A long inner shaft drives the robot's last wrist axis. It turns inside another rotating shaft at about 1,600 rpm and carries up to 40 Nm, reversing. All positions are millimetres behind the apex of its front mitre gear.

- Mitre gear: bore 15, from 18 to 38, with a 1 mm shim behind it.
- Needle bearing for a 25 track: 40 to 56.
- Needle bearing for a 20 track: 106 to 122.
- Lip seal on the same 20 track: 122 to 126.
- Outer shaft: bore 28 from 56 to 105, 22 from 126 to 130, and 20 from 130 to 374.
- Spur wheel: bore 16, hub from 375 to 401.
- Ball bearing: bore 15, from 409 to 418.

The needles have no inner rings. The shaft goes in from the front, mitre gear already on. It runs in gear oil. Quantity: 400 a year.

Needles and a seal run directly on this shaft, so it needs hard, ground tracks on a tough core. 42CrMo4 gives both. The shaft is turned, its tracks are induction hardened, and all seats are ground.

It is 403 mm long. Diameters fall from 25 at the front needles to 20, 18.4, 16 and 15 at the rear, so that it can be pushed in from the front. The 18.4 mm length leaves 0.8 mm all round in the outer shaft's 20 mm bore.

The front seat is 15 mm, with the 25 mm track as shoulder for the shim. In the corner between them, under the shim, lies a relief groove 1 mm wide and 0.3 mm deep. Without it the grinding wheel would leave a radius there: one of 0.3 mm would hold the shim, which has 0.04 mm of play all round, about 0.15 mm off the shoulder. Both gears are pressed on and keyed. Where the front key slot leaves a 12 mm core, 40 Nm causes about 118 MPa of shear, which tempered steel bears easily.

Circlip grooves hold the spur wheel from behind and the ball bearing on both sides.

The model, in build123d:

```python
"""A6 shaft. It runs in three bearings; the tracks of needles and seal are ground to h5."""

import math
from collections import namedtuple
from build123d import *

PRESS = 0.02
SEAT = 0.01
SLIP = 0.04
SHIM = 1
LEAD = 0.5
Key = namedtuple("Key", "width height depth length")
KEYS = {15: Key(5, 5, 3, 14), 16: Key(5, 5, 3, 20), 17: Key(5, 5, 3, 22), 19: Key(6, 6, 3.5, 28), 30: Key(8, 5, 3.1, 18), 32: Key(10, 8, 5, 45),
        40: Key(8, 5, 3.1, 14), 45: Key(8, 5, 3.1, 12)}  # DIN 6885, by shaft
SQUARE_KEYS = (15, 16, 17, 30, 40, 45)  # form B, which bears over its whole length in the short hubs
CLIPS = {15: (14.3, 1), 16: (15.2, 1), 17: (16.2, 1), 20: (19, 1.2), 30: (28.6, 1.5), 45: (42.5, 1.75), 90: (86.5, 3)}  # DIN 471: groove, thickness
BEARINGS = {"6002": (15, 32, 9), "3203": (17, 40, 17.5), "6304": (20, 52, 15), "61904": (20, 37, 9), "6006": (30, 55, 13), "6008": (40, 68, 15), "61908": (40, 62, 12),
            "61809": (45, 58, 7), "61912": (60, 85, 13), "61818": (90, 115, 13), "SL045008": (40, 68, 38), "SL045010": (50, 80, 40)}
GEAR_WIDTH = 14
WHEELS = {"A4": -343, "A5": -362, "A6": -389}  # rear face of each wheel's teeth
Hub = namedtuple("Hub", "bore d length")
HUBS = {"A4": Hub(45, None, GEAR_WIDTH), "A5": Hub(30, 46, 22), "A6": Hub(16, 32, 26)}
HUB_ENDS = {axis: WHEELS[axis] + GEAR_WIDTH - hub.length for axis, hub in HUBS.items()}
A6_BEARING = -418
NEEDLES = (25, 32, 16)
REAR_NEEDLES = (20, 26, 16)
REAR_NEEDLES_AT = -122
SHAFT_SEAL_AT = -126
Mitre = namedtuple("Mitre", "teeth face back hub bore key")
SMALL_MITRE = Mitre(20, 12, 38, 28, 15, 10)
MITRE_SEAT = 18
GRIND_RELIEF = 0.3  # depth of the groove under the shim, in which the grinding wheel runs out


def polar(radius, angle, centre=(0, 0)):
    return centre[0] + radius * math.cos(math.radians(angle)), centre[1] + radius * math.sin(math.radians(angle))


def spot(way, level, at=(0, 0)):
    """A place on the face that looks along way; at holds the other two coordinates."""
    axis, normal = "XYZ".index(way[1]), [0, 0, 0]
    origin = [*at[:axis], level, *at[axis:]]
    normal[axis] = 1 if way[0] == "+" else -1
    return Plane(origin, x_dir=(0, 1, 0) if axis == 0 else (1, 0, 0), z_dir=normal).location


def spots(way, level, points=((0, 0),)):
    return [spot(way, level, at) for at in points]


def outline(points):
    """A face through (x, y) or (x, y, corner radius)."""
    face = Face(Wire.make_polygon([p[:2] for p in points]))
    for x, y, radius in (p for p in points if len(p) == 3):
        face = face.fillet_2d(radius, [face.vertices().sort_by_distance((x, y, 0))[0]])
    return face if face.normal_at().Z > 0 else -face


def tangents(circles):
    """For each circle (x, y, r), anticlockwise: the angles at which a belt round them all arrives and leaves."""
    leave = [math.degrees(math.atan2(b[1] - a[1], b[0] - a[0]) - math.acos((a[2] - b[2]) / math.dist(a[:2], b[:2])))
             for a, b in zip(circles, circles[1:] + circles[:1])]
    return [(leave[k - 1], leave[k - 1] + (leave[k] - leave[k - 1]) % 360) for k in range(len(circles))]


def belt(circles):
    """The face inside a belt round the circles."""
    arcs = [[polar(c[2], t, c) for t in (a, (a + b) / 2, b)] for c, (a, b) in zip(circles, tangents(circles))]
    lines = [Edge.make_line(arcs[k - 1][2], arc[0]) for k, arc in enumerate(arcs)]
    return Face(Wire([edge for line, arc in zip(lines, arcs) for edge in (line, Edge.make_three_point_arc(*arc))]))


def stepped(steps, start, inside=False):
    """The line (r, z) of steps (diameter, end), with a lead-in at every edge but those of low steps and narrow grooves."""
    line, sign, starts = [], -1 if inside else 1, [start] + [end for _, end in steps]
    for k, (d, end) in enumerate(steps):
        for other, z, way in ((k - 1, starts[k], 1), (k + 1, end, -1)):
            free = not 0 <= other < len(steps)
            edge = free or (sign * (d - steps[other][0]) > 3 * LEAD and starts[other + 1] - starts[other] > 3.5)
            line += [(d / 2 - sign * LEAD, z), (d / 2, z + way * LEAD)][::way] if edge else [(d / 2, z)]
    return line


def spun(points, at=Location(), mode=Mode.ADD):
    """A profile (r, z) revolved about the z of at."""
    revolve(at * (Plane.XZ * outline(points)), Axis(at), mode=mode)


def raised(face, at, height, taper=0, mode=Mode.ADD):
    extrude(at * face, height, dir=Plane(at).z_dir, taper=taper, mode=mode)


def turned(start, outside, inside=()):
    """A turned body along z from start; outside and inside are steps (diameter, end)."""
    core = stepped(inside, start, True) if inside else [(0, start), (0, outside[-1][1])]
    spun(stepped(outside, start) + core[::-1])


def pocketed(places, circles, depth):
    for at in places:
        raised(belt(circles), at * Pos(0, 0, -depth), depth, mode=Mode.SUBTRACT)


def slot_outline(shaft):
    key = KEYS[shaft]
    straight = key.length if shaft in SQUARE_KEYS else key.length - key.width
    return [(0, way * straight / 2, key.width / 2) for way in (-1, 1)]


def key_slots(shaft, *middles):
    shoulder = 2.2
    pocketed(spots("+X", shaft / 2 + shoulder, [(0, z) for z in middles]), slot_outline(shaft), KEYS[shaft].depth + shoulder)


def clip_groove(shaft, seat, fit):
    """Steps for a shaft end with a circlip groove that ends at seat."""
    groove, thickness = CLIPS[shaft]
    return [(shaft + fit, seat - thickness - 0.1), (groove, seat)]


def clip_end(shaft, seat, end):
    """Steps for a shaft end with a circlip groove that begins at seat."""
    groove, thickness = CLIPS[shaft]
    return [(groove, seat + thickness + 0.1), (shaft - SLIP, end)]


A6_KEYS = {16: HUB_ENDS["A6"] + HUBS["A6"].length / 2, 15: SMALL_MITRE.key - SMALL_MITRE.back}

inner = A6_BEARING + BEARINGS["6002"][2]
with BuildPart() as shaft:
    turned(A6_BEARING - 5, [*clip_groove(15, A6_BEARING, -SLIP), (15 + SEAT, inner), *clip_end(15, inner, HUB_ENDS["A6"] - 4), *clip_groove(16, HUB_ENDS["A6"], -SLIP),
                            (16 + PRESS, WHEELS["A6"] + GEAR_WIDTH), (18.4, SHAFT_SEAL_AT - 2), (REAR_NEEDLES[0], REAR_NEEDLES_AT + REAR_NEEDLES[2] + 2),
                            (NEEDLES[0], -SMALL_MITRE.back - SHIM), (15 + PRESS, MITRE_SEAT - SMALL_MITRE.back)])
    seat, shoulder = (15 + PRESS) / 2, -SMALL_MITRE.back - SHIM
    spun([(seat - GRIND_RELIEF, shoulder), (seat + LEAD, shoulder), (seat + LEAD, shoulder + SHIM), (seat - GRIND_RELIEF, shoulder + SHIM)], mode=Mode.SUBTRACT)
    for size, middle in A6_KEYS.items():
        key_slots(size, middle)

result = shaft.part
```
